A subsoiler's V-shaped box beam is almost cut through at its centre by the slot for the middle shank. This part joins the two wings ahead of that slot, inside the box. From the beam's front apex, the front walls' inner faces start 15.4 mm back and sweep rearward at 13.5°, and the slot begins 68.6 mm back. The decks' inner faces are 76 mm apart; the 12 mm top deck goes on after this part and shuts off access from above. When the middle shank hits a stone, about 7 kN m bends the beam in plan. 300 a year.

The tie works as the rear chord of a short beam whose front chord is the pair of front walls. Their mid-planes are about 53 mm apart, so 7 kN m pulls the tie with 7,000/53 = 132 kN. A 76 × 15 mm section carries that at about 116 MPa in S355.

It is a laser-cut plate 313 mm long, which just reaches both walls when its back stands 68 mm behind the apex. The ends are cut square, and the sweep leaves a wedge there for the weld. Since nobody can weld the upper edge from inside, two tabs 60 mm long and 12 mm high, 160 mm between centres, come up through slots in the top deck and are welded from above and ground flush.

The model, in FreeCAD:

```python
"""Apex tie. The origin is on its back face, midway between the decks; y runs up and z forward to the beam's apex."""

import math
import FreeCAD as App
import Part
from FreeCAD import Vector

SWEEP = 13.5
BOX_H = 100
FRONT_T = 15
DECK_T = 12
TIE_Y = 68  # the back of a tie inside the apex, which carries the wings past the centre slot
TAB_X, TAB_L = 80, 60  # the tie's tabs are welded in slots of the top deck and ground flush
PLATE_T = 15


def cos(angle):
    return math.cos(math.radians(angle))


def tan(angle):
    return math.tan(math.radians(angle))


width = 2 * (TIE_Y - PLATE_T - FRONT_T / cos(SWEEP)) / tan(SWEEP)
height = BOX_H - 2 * DECK_T
plate = Part.makeBox(width, height, PLATE_T, Vector(-width / 2, -height / 2, 0))
tabs = [
    Part.makeBox(TAB_L, DECK_T, PLATE_T, Vector(x - TAB_L / 2, height / 2, 0))
    for x in (-TAB_X, TAB_X)
]
result = plate.multiFuse(tabs).removeSplitter()
Part.show(result)
```
